This link joins a palletizing robot's elbow to its wrist. Datum: elbow axis; X to the wrist, Y up, Z along the hinge, mm.

- Elbow reducer: seat at Z 54, spigot 113, sixteen M5 on 123.
- Motor, from the other side: seat at Z 8, pilot 70, four M6 on 90. Its two cables arrive on the +Z side.
- Lower arm: face at Z 78, head radius 64. From 75 to 128 mm off the axis its stop dog comes down to Z 32, and from 121 to 133 a rib comes down to Z 64.
- Wrist pivot at X 595: two taper bearings 20 x 42 x 15, 12 apart, and 30 x 47 x 7 seals, in a fork 62 wide.
- Stop contacts: (96, 4, 53) facing down; (−92, 29, 53) facing 15° off down, rearward; (−43, 83, 94) facing 22° above +X. An M8 buffer seat at (153, −1, 60) faces up. The first two meet buffers on the lower arm's dog, the third one on the bell crank; the seat carries a buffer 30 across and 40 high, which meets the upper rod's eye.
- Cables: M5 holes at Z 29, for clips at (252, 17) and (406, 0) and for a bracket at (308, −7) and (338, −18).
- Service: an 8 mm zero pin at (0, −83), in line with the lower arm's hole when the arms stand square; an M8 grease port behind the reducer.
- Loads: 17 kg at the wrist; 612 N m through any one stop.
- Every gram loads the shoulder. 400 a year.

Weight counts here, so I choose A356 aluminium, sand cast and supplied in the T6 state. One casting unites the housing, the beam and all the stop lugs.

The elbow end is a drum 143 mm across, bored from both sides for reducer and motor. From it the beam tapers from 101 to 54 mm. Three pockets a side leave an 8 mm web between 20 mm chords, where bending is carried; 612 N m gives only about 10 MPa near the root. A sloping way of 30 x 22 mm leads the motor's cables through the web.

The stops load their lugs far harder than the beam. Two lugs stand at the drum, a horn reaches round the lower arm's head, and a block on the lower chord carries the buffer.

The tip is 58 mm wide, 2 mm clear of each fork cheek. One through bore takes both bearings against two circlips, which keeps them in line.

CAD program (build123d, mm):

```python
"""Forearm."""

import functools
import math
from typing import NamedTuple
from build123d import *

FOREARM = 595
FRONT_LEG = (-119, 105)
FOREARM_UP, FOREARM_DOWN = 20, 70  # over and under level
ELBOW_SHUT, ELBOW_OPEN = 18, 175  # least and widest angle between the two arms
DRAFT, STOCK, THIN_STOCK = 1, 3, 2
CUP_TIGHT = 0.03
LEAD = 0.5  # lead-in chamfers
RING_LEAD, RING_SLOPE = 1, 30  # the lead-in that takes an O-ring: its width, and its angle to the axis
ZERO_PIN = 8
PITCH = {3: 0.5, 4: 0.7, 5: 0.8, 6: 1, 8: 1.25, 10: 1.5, 12: 1.75, 14: 1.5, 16: 2, 20: 1.5, 32: 1.5}  # M14, M20 and M32 are fine threads
CLEAR = {3: 3.4, 4: 4.5, 5: 5.5, 6: 6.6, 8: 9, 10: 11}


class Servo(NamedTuple):
    """A flange servo motor with brake and absolute encoder."""
    frame: float
    length: float
    flange: float
    pilot: float
    pilot_h: float
    pcd: float
    screw: int
    shaft: float
    reach: float
    cap: tuple  # diameter and height of the finned encoder cap, if it has one
    sockets: tuple  # power, then encoder: thread, y, z


class Cycloid(NamedTuple):
    """A two-stage cycloidal reducer. z = 0 is the seat of its flange, and the carrier looks to +z."""
    flange: float
    flange_h: float
    spigot: float
    back: float
    out: float
    carrier: float
    pcd: float
    screw: int
    out_r: float
    out_screw: int
    dowel: int
    module: float
    face: float
    pin_r: float
    pin: float
    throw: float


ELBOW_MOTOR = Servo(80, 143, 8, 70, 3, 90, 6, 19, 35, (), ((15, 9, -95), (15, -9, -128)))
SMALL = Cycloid(133, 14, 113, 18, 44, 94, 123, 5, 30, 8, 6, 0.8, 8, 50, 4, 0.9)  # size 25, at the elbow
CASE_SCREWS = 16
SEAL_W, GREASE_WAY = 7, 34
ELBOW_SPLAY = (25, -20)
HOUSING_RIM = -45
HOUSING_END = 76
ELBOW_HOUSING, ELBOW_RECESS, ELBOW_MOTOR_Y, ELBOW_SEAT_Y = 143, 124, 8, 54
BEAM_ROOT, BEAM_TIP, BEAM_W, FOREARM_W, WEB = 101, 54, 46, 58, 8
POCKETS_AT, RIBS_AT, PAD_AT, PAD_HOLES = ((102, 245), (259, 400), (412, 556)), (252, 406), 85, 17
BUMPS_AT, BUMP = (210, 292), (30, 3)  # two low pads on the top edge
TIP = 54
TIP_BEARING = (20, 42, 15, 12)
TIP_SEAL_SEAT = 47
CIRCLIP = (44.5, 1.85, 1.75)  # DIN 472 for a bore of 42: groove, its width, and the ring's thickness
FAR_POCKET, WAY = 124, (30, 22)  # where the first far pocket begins, and the cable way that leads from it to the motor
BRACKET_AT = (335, -9)
BRACKET_SCREWS = [(-26, -7), (6, -7)]
WEB_FACES = (-16, 8)
EYE = 33
TIP_SHOULDER = 6
STOP_PAST = 1
OPEN_PAST = 3
ELBOW_BUFFER = (40, 20, 10)
ELBOW_STOP_AT = 96
STOP_Y = 53
STOP_SPAN = (32, 73)
OPEN_LUG_FOOT = 18
FLANK_SLOPE = 17
FLANK_SET = 16
ELBOW_ZERO_AT = 83
TILT_BUFFER = (30, 40, 14)  # the forearm's angle to the level is stopped against the crank; these two buffers are long, to spare the crank and the rear rod
RISE_STOP_AT, RISE_STOP_Y, RISE_LUG, RISE_LUG_TOP, RISE_WAY = 153, 60, (40, 36), 75, (28, 41)  # up: a buffer on a lug of the forearm meets the upper rod's eye; the elbow's cables pass through a way under its seat
DROP_STOP_Y = 94
HORN, HORN_T, HORN_TOP, HORN_KNEE = (77, 108), 30, 110, 78  # its inner and outer face; below the knee its root slopes back into the housing
UP = (0, 0, 1)
DOWN = (0, 0, -1)
FAR = (0, 1, 0)
CUT = Mode.SUBTRACT


def polar(r, angle):
    return r * math.cos(math.radians(angle)), r * math.sin(math.radians(angle))


def evenly(count, start=0):
    return [start + 360 * k / count for k in range(count)]


def ring(r, angles, z, plane=Plane.XY):
    return [tuple(plane.from_local_coords((*polar(r, a), z))) for a in angles]


def corners(w, h, centre=(0, 0)):
    return [(centre[0] + i * w / 2, centre[1] + j * h / 2) for i, j in ((1, 1), (-1, 1), (-1, -1), (1, -1))]


def placed(place, x, y):
    return tuple((place * Pos(x, y)).position)[:2]


CRANK_FRONT = (-FRONT_LEG[0], FRONT_LEG[1])
LEG_ANGLE = math.degrees(math.atan2(*CRANK_FRONT[::-1]))
BEAM_TAPER = math.degrees(math.atan((BEAM_ROOT - BEAM_TIP) / 2 / FOREARM))
CRANK_LEG = Rot(0, 0, LEG_ANGLE)
FLANKS = {side: Rot(0, 0, side * FLANK_SLOPE) * Pos(0, -side * FLANK_SET) for side in (1, -1)}  # on the dog: front and rear
FOLD_STOP = Rot(0, 0, STOP_PAST - ELBOW_SHUT) * FLANKS[1] * Pos(0, ELBOW_BUFFER[1])  # on the forearm
OPEN_STOP = Rot(0, 0, -ELBOW_OPEN - OPEN_PAST) * FLANKS[-1] * Pos(0, -ELBOW_BUFFER[1])
RISE_STOP = Pos(0, placed(Rot(0, 0, -FOREARM_UP - STOP_PAST), *CRANK_FRONT)[1] - EYE / 2 - TILT_BUFFER[1])
DROP_STOP = Rot(0, 0, FOREARM_DOWN + STOP_PAST) * CRANK_LEG * Pos(0, WEB_FACES[1])
HORN_AT = placed(DROP_STOP, sum(HORN) / 2, HORN_T / 2)
ON_BRACKET = Plane((*BRACKET_AT, FOREARM_W / 2), (*polar(1, ELBOW_SPLAY[1]), 0), UP)


class Holes(NamedTuple):
    """Like holes: their mouths, and the way that these look."""
    at: list
    out: tuple
    d: float
    depth: float
    kind: str = "drill"  # drill, flat, tap, ream or sink
    through: bool = False


def tap_drill(d):
    return round(d - PITCH[d] + 0.01, 1)


def case_holes(unit, z, plane=Plane.XY, depth=16):
    return Holes(ring(unit.pcd / 2, evenly(CASE_SCREWS), z, plane), tuple(plane.z_dir), unit.screw, depth, "tap")


def motor_holes(motor, z, out, plane=Plane.XY):
    return Holes(ring(motor.pcd / 2, evenly(4, 45), z, plane), out, motor.screw, 2 * motor.screw, "tap")


def stud_hole(face, along, z, way, buffer, lean=0):
    """The thread of a buffer, in a face that looks that way along y and leans so many degrees toward +z."""
    out = (face * Pos(0, way * polar(1, lean)[0], polar(1, lean)[1])).position - face.position
    return Holes([tuple((face * Pos(along, 0, z)).position)], tuple(out), 8, buffer[2] + 2, "tap")


def grease_port(r, angle, z, plane=Plane.XY):
    return Holes(ring(r, [angle], z, plane), tuple(plane.from_local_coords(polar(1, angle)) - plane.origin), 8, 11, "tap")


def grease_way(port, depth=GREASE_WAY):
    return port._replace(d=tap_drill(port.d), depth=depth, kind="drill")


ELBOW_MOTOR_HOLES = motor_holes(ELBOW_MOTOR, ELBOW_MOTOR_Y, DOWN)
ELBOW_CASE = case_holes(SMALL, ELBOW_SEAT_Y, depth=18)
CLIP_SPOTS = [(RIBS_AT[0], PAD_HOLES), (RIBS_AT[0], -PAD_HOLES), (RIBS_AT[1], 0)]
FOREARM_NEAR_HOLES = Holes([(*p, -FOREARM_W / 2) for p in CLIP_SPOTS + [(PAD_AT, PAD_HOLES), (PAD_AT, -PAD_HOLES)]], DOWN, 5, 11, "tap")
FOREARM_FIXINGS = Holes([(*p, -FOREARM_W / 2) for p in CLIP_SPOTS], DOWN, tap_drill(5), FOREARM_W)  # go right through, to hold the casting on the mill
FOREARM_CLIPS = Holes([(*p, FOREARM_W / 2) for p in CLIP_SPOTS[::2]], UP, 5, 11, "tap")
BRACKET_HOLES = Holes([tuple(ON_BRACKET.from_local_coords(p)) for p in BRACKET_SCREWS], UP, 5, 13, "tap")
ELBOW_PORT = grease_port(ELBOW_HOUSING / 2 - 0.5, 10.5 * 360 / CASE_SCREWS, 30)  # the grease enters here, low down behind the reducer, between two of its screws
ELBOW_WAY = grease_way(ELBOW_PORT, 22)
FOREARM_ZERO = Holes([(0, -ELBOW_ZERO_AT, FOREARM_W / 2)], UP, ZERO_PIN, FOREARM_W / 2, "ream", True)  # in line with the lower arm's hole when the two stand square
RISE_STUD = stud_hole(RISE_STOP, RISE_STOP_AT, RISE_STOP_Y, 1, TILT_BUFFER, DRAFT)


def outline(*points):
    """A polygon whose corners are (x, y) or (x, y, radius)."""
    with BuildSketch() as sketch:
        Polygon(*[p[:2] for p in points], align=None)
        for x, y, r in [p for p in points if len(p) == 3]:
            fillet(sketch.vertices().sort_by_distance((x, y, 0))[0], r)
    return sketch.sketch


def panel(w, h, r, centre=(0, 0)):
    return outline(*[(*p, r) for p in corners(w, h, centre)])


def disc(d, centre=(0, 0)):
    with BuildSketch() as sketch:
        with Locations(centre):
            Circle(d / 2)
    return sketch.sketch


def belt(*wheels):
    """The outline that is drawn tight round circles (x, y, radius), anticlockwise; a negative radius is a hollow."""
    runs = []
    for (x0, y0, r0), (x1, y1, r1) in zip(wheels, wheels[1:] + wheels[:1]):
        out = Vector(polar(1, math.degrees(math.atan2(y1 - y0, x1 - x0) - math.acos((r0 - r1) / math.hypot(x1 - x0, y1 - y0)))))
        runs.append((Vector(x0, y0) + out * r0, Vector(x1, y1) + out * r1))
    with BuildSketch() as sketch:
        with BuildLine():
            for (start, end), (onward, _) in zip(runs, runs[1:] + runs[:1]):
                Line(start, end)
                TangentArc(end, onward, tangent=end - start)
        make_face()
    return sketch.sketch


def drafted(sketch, start, end, r=0, draft=DRAFT):
    """The sketch drawn from one level to another, leaning in as it goes, with its far edge rounded."""
    with BuildPart() as body:
        extrude(sketch, abs(end - start), dir=UP, taper=draft)
        if r:
            fillet(body.edges().group_by(Axis.Z)[-1], r)
    return (body.part if end > start else body.part.mirror(Plane.XY)).moved(Pos(0, 0, start))


def parted(sketch, low, parting, high, r_low=0, r_high=0):
    """A cast body with draft both ways from its parting."""
    return drafted(sketch, parting, low, r_low).fuse(drafted(sketch, parting, high, r_high))


def lug(sketch, root, tip, r=0, at=STOP_Y):
    """A drafted stop that has the sketch's size at the level of its buffer."""
    with BuildSketch() as foot:
        add(sketch)
        offset(amount=abs(at - root) * math.tan(math.radians(DRAFT)))
    return drafted(foot.sketch, root, tip, r)


def barrel(d, start, end, centre=(0, 0), plane=Plane.XY, mode=Mode.ADD):
    with Locations(plane.location * Pos(*centre, (start + end) / 2)):
        Cylinder(d / 2, abs(end - start), mode=mode)


def turned(*profile):
    """A body of revolution about z from its half section, in diameters and levels."""
    with BuildPart() as body:
        with BuildSketch(Plane.XZ):
            Polygon(*[(d / 2, z) for d, z in profile], align=None)
        revolve(axis=Axis.Z)
    return body.part


class Seat(NamedTuple):
    """A bored seat with a lead-in at its mouth."""
    d: float
    mouth: float
    floor: float
    centre: tuple = (0, 0)
    plane: Plane = Plane.XY
    lead: float = LEAD
    slope: float = 45


def ring_seat(d, mouth, floor, plane=Plane.XY):
    """The seat of a spigot that carries an O-ring."""
    return Seat(d, mouth, floor, plane=plane, lead=RING_LEAD, slope=RING_SLOPE)


def bore(*seats):
    cuts = []
    for d, mouth, floor, centre, plane, lead, slope in seats:
        lip = [(d + 2 * lead, mouth), (d, mouth + math.copysign(lead / math.tan(math.radians(slope)), floor - mouth))] if lead else [(d, mouth)]
        cuts.append(turned((0, mouth), *lip, (d, floor), (0, floor)).moved(plane.location * Pos(*centre)))
    add(cuts, mode=CUT)


def drilled_depth(holes):
    """A blind thread or reamed hole is drilled deeper than it is finished."""
    return holes.depth + (0 if holes.through else {"tap": 3 * PITCH.get(holes.d, 0), "ream": 1}.get(holes.kind, 0))


def hole_shape(holes):
    d, depth = holes.d, holes.depth
    if holes.kind == "sink":  # ISO 10642
        return turned((0, 0), (2.24 * d, 0), (CLEAR[d], (CLEAR[d] - 2.24 * d) / 2), (CLEAR[d], -depth), (0, -depth))
    if holes.kind in ("tap", "ream") and not holes.through:
        pilot = tap_drill(d) if holes.kind == "tap" else d - 0.2
        return turned((0, 0), (d, 0), (d, -depth), (pilot, -depth), (pilot, -drilled_depth(holes)), (0, -drilled_depth(holes)))
    return turned((0, 0), (d, 0), (d, -depth), (0, -depth))


def drill(*sets):
    add([shape.moved(Plane(p, z_dir=holes.out).location) for holes, shape in zip(sets, map(hole_shape, sets)) for p in holes.at], mode=CUT)


def blend(body, r):
    """Rounds the corners that the last feature made with what was there."""
    fillet(body.edges(Select.NEW), r)


def motor_seats(motor, seat, way, seal, plane=Plane.XY):
    """The register of a motor whose shaft points that way along z, and the bore of the lip seal behind it."""
    floor = seat + way * (motor.pilot_h + LEAD)
    return Seat(motor.pilot, seat, floor, plane=plane), Seat(seal, floor, floor + way * (SEAL_W + LEAD), plane=plane)


def beam_half(x, inset=0):
    return (BEAM_ROOT + (BEAM_TIP - BEAM_ROOT) * x / FOREARM) / 2 - inset


def beam_outline(start, end, inset, r):
    return outline(*[(x, side * beam_half(x, inset), r) for x, side in ((start, -1), (end, -1), (end, 1), (start, 1))])


CABLE_WAY = Vector(165, 0, 26), Vector(55, 0, -18)  # from the far pocket into the motor's recess
WAY_PLANE = Plane(CABLE_WAY[0], FAR, CABLE_WAY[1] - CABLE_WAY[0])
FOREARM_SEATS = (*motor_seats(ELBOW_MOTOR, ELBOW_MOTOR_Y, 1, 47), Seat(SMALL.flange + 1, HOUSING_END, ELBOW_SEAT_Y), ring_seat(SMALL.spigot, ELBOW_SEAT_Y, ELBOW_SEAT_Y - SMALL.back - LEAD), Seat(42, 27, ELBOW_MOTOR_Y - STOCK, lead=0),
                 Seat(TIP_BEARING[1] - CUP_TIGHT, FOREARM_W / 2 - SEAL_W, -FOREARM_W / 2 - THIN_STOCK, (FOREARM, 0)), *[Seat(TIP_SEAL_SEAT, side * FOREARM_W / 2, side * (FOREARM_W / 2 - SEAL_W), (FOREARM, 0)) for side in (-1, 1)])
TIP_GROOVES = [sorted(side * (TIP_SHOULDER - CIRCLIP[2] + w) for w in (0, CIRCLIP[1])) for side in (-1, 1)]


def forearm_pockets(side):
    with BuildPart() as pockets:
        for start, end in POCKETS_AT:
            start = max(start, FAR_POCKET) if side > 0 else start
            shape = belt((end - 6, 0, 6), (start + 6, beam_half(start, 26), 6), (start + 6, -beam_half(start, 26), 6)) if end > RIBS_AT[1] + 10 else beam_outline(start, end, 20, 6)
            add(drafted(shape, side * (FOREARM_W / 2 + THIN_STOCK), side * WEB / 2, 3, 2))
        if side < 0:  # the ramp over the cable way
            start = POCKETS_AT[0][0]
            extrude(Plane.XZ * outline((start - 5, 0), (start - 5, -FOREARM_W / 2), (start + 32, 0)), 50, both=True, mode=CUT)
    return pockets.part


def forearm_stops():
    """The two lugs that meet the buffers on the lower arm's dog"""
    end = ELBOW_STOP_AT + ELBOW_BUFFER[0] / 2 - 1
    with BuildPart() as stops:
        add(lug(FOLD_STOP * outline((60, 0), (end, 0, 2), (end - 3, 24, 8), (50, 32)), FOREARM_W / 2 - 2, STOP_SPAN[1]))
        add(lug(OPEN_STOP * outline((60, 0), (40, -48), (end - 2, -12, 5), (end, 0, 2)), OPEN_LUG_FOOT, STOP_SPAN[1]))
    return stops.part


def rise_lug():
    """Stands on the lower chord, and carries the buffer under the upper rod's eye"""
    with BuildPart() as seat:
        add(lug(RISE_STOP * panel(*RISE_LUG, 3, (RISE_STOP_AT + (RISE_LUG[0] - TILT_BUFFER[0]) / 2, -RISE_LUG[1] / 2)), 0, RISE_LUG_TOP, at=RISE_STOP_Y))
        extrude(RISE_STOP * Plane.YZ.offset(RISE_STOP_AT).location * panel(RISE_WAY[0], 2 * RISE_WAY[1], 6), RISE_LUG[0], both=True, mode=CUT)
    return seat.part


def drop_horn():
    """Reaches over the lower arm's head to the buffer in the crank's web"""
    inner, outer = HORN
    with BuildPart() as horn:
        add(lug(DROP_STOP * outline((ELBOW_RECESS / 2, 0), (outer, 0, 2), (outer, HORN_T, 16), (ELBOW_RECESS / 2 - 10, HORN_T)), OPEN_LUG_FOOT, HORN_TOP + STOCK, at=DROP_STOP_Y))
        add(drafted(DROP_STOP * panel(2 * inner, 4 * HORN_T, 6), HORN_TOP + STOCK, STOP_SPAN[1], 3), mode=CUT)
        extrude(DROP_STOP * Plane.XZ.location * outline((inner, OPEN_LUG_FOOT), (outer + 2, HORN_KNEE), (outer + 2, OPEN_LUG_FOOT)), 2 * HORN_T, both=True, mode=CUT)
    return horn.part


@functools.cache
def forearm_casting():
    with BuildPart() as arm:
        add(parted(beam_outline(30, FOREARM, 0, 8), -BEAM_W / 2, 0, BEAM_W / 2, 6, 6))
        add(parted(beam_outline(30, FOREARM, 10, 5), -FOREARM_W / 2, 0, FOREARM_W / 2, 2, 2))
        fillet(arm.edges(Select.NEW).filter_by(lambda edge: edge.length > BEAM_ROOT), 2)
        add(parted(disc(ELBOW_HOUSING), HOUSING_RIM, 0, HOUSING_END + STOCK, 2, 0))
        blend(arm, 2)
        add(forearm_stops())
        add(drop_horn())
        add(drafted(belt((*FOREARM_ZERO.at[0][:2], 10), (0, -ELBOW_RECESS / 2 + 8, 16)), 0, FOREARM_W / 2, 2))  # the ear of the zero pin
        for x in BUMPS_AT:
            add(parted(Pos(x, beam_half(x)) * Rot(0, 0, -BEAM_TAPER) * panel(BUMP[0], 2 * BUMP[1], 2.5), 6 - BEAM_W / 2, 0, BEAM_W / 2 - 6, 1, 1))
        add(parted(disc(TIP + 2, (FOREARM, 0)), -FOREARM_W / 2 - THIN_STOCK, 0, FOREARM_W / 2 + THIN_STOCK))
        for side in (-1, 1):
            add(forearm_pockets(side), mode=CUT)
            add(drafted(disc(TIP_BEARING[1] - 6, (FOREARM, 0)), side * (FOREARM_W / 2 + THIN_STOCK), 0, 0, 2), mode=CUT)
        add(rise_lug())
        for spot in CLIP_SPOTS:
            add(parted(disc(19, spot), -FOREARM_W / 2, 0, FOREARM_W / 2))
        add([drafted(belt((x, y, 8), (x, -beam_half(x, 17), 6)), 0, FOREARM_W / 2) for x, y, _ in BRACKET_HOLES.at])
        add(drafted(disc(ELBOW_RECESS + 1), HOUSING_RIM, ELBOW_MOTOR_Y + 2, 1), mode=CUT)
        barrel(ELBOW_RECESS - 16, ELBOW_MOTOR_Y + 3, ELBOW_MOTOR_Y - STOCK)
        add(drafted(disc(SMALL.flange - 5), HOUSING_END + STOCK, ELBOW_SEAT_Y + STOCK), mode=CUT)
        add(drafted(disc(SMALL.spigot - 2 * STOCK), ELBOW_SEAT_Y + STOCK, 26, 3), mode=CUT)
        barrel(37, HOUSING_RIM, ELBOW_SEAT_Y, mode=CUT)
        extrude(WAY_PLANE * panel(*WAY, 9), (CABLE_WAY[1] - CABLE_WAY[0]).length, mode=CUT)
    return arm.part


with BuildPart() as arm:
    add(forearm_casting())
    barrel(ELBOW_HOUSING + 4, HOUSING_END, HOUSING_END + STOCK, mode=CUT)
    barrel(ELBOW_RECESS - 12, ELBOW_MOTOR_Y - STOCK, ELBOW_MOTOR_Y, mode=CUT)
    barrel(2 * HORN_T, HORN_TOP, HORN_TOP + STOCK, HORN_AT, mode=CUT)
    for side in (-1, 1):
        barrel(TIP + 6, side * FOREARM_W / 2, side * (FOREARM_W / 2 + THIN_STOCK), (FOREARM, 0), mode=CUT)
    bore(*FOREARM_SEATS)
    for span in TIP_GROOVES:
        barrel(CIRCLIP[0], *span, (FOREARM, 0), mode=CUT)
    drill(ELBOW_MOTOR_HOLES, ELBOW_CASE, FOREARM_FIXINGS, FOREARM_NEAR_HOLES, FOREARM_CLIPS, BRACKET_HOLES, FOREARM_ZERO, ELBOW_PORT, ELBOW_WAY, RISE_STUD)

result = arm.part
```
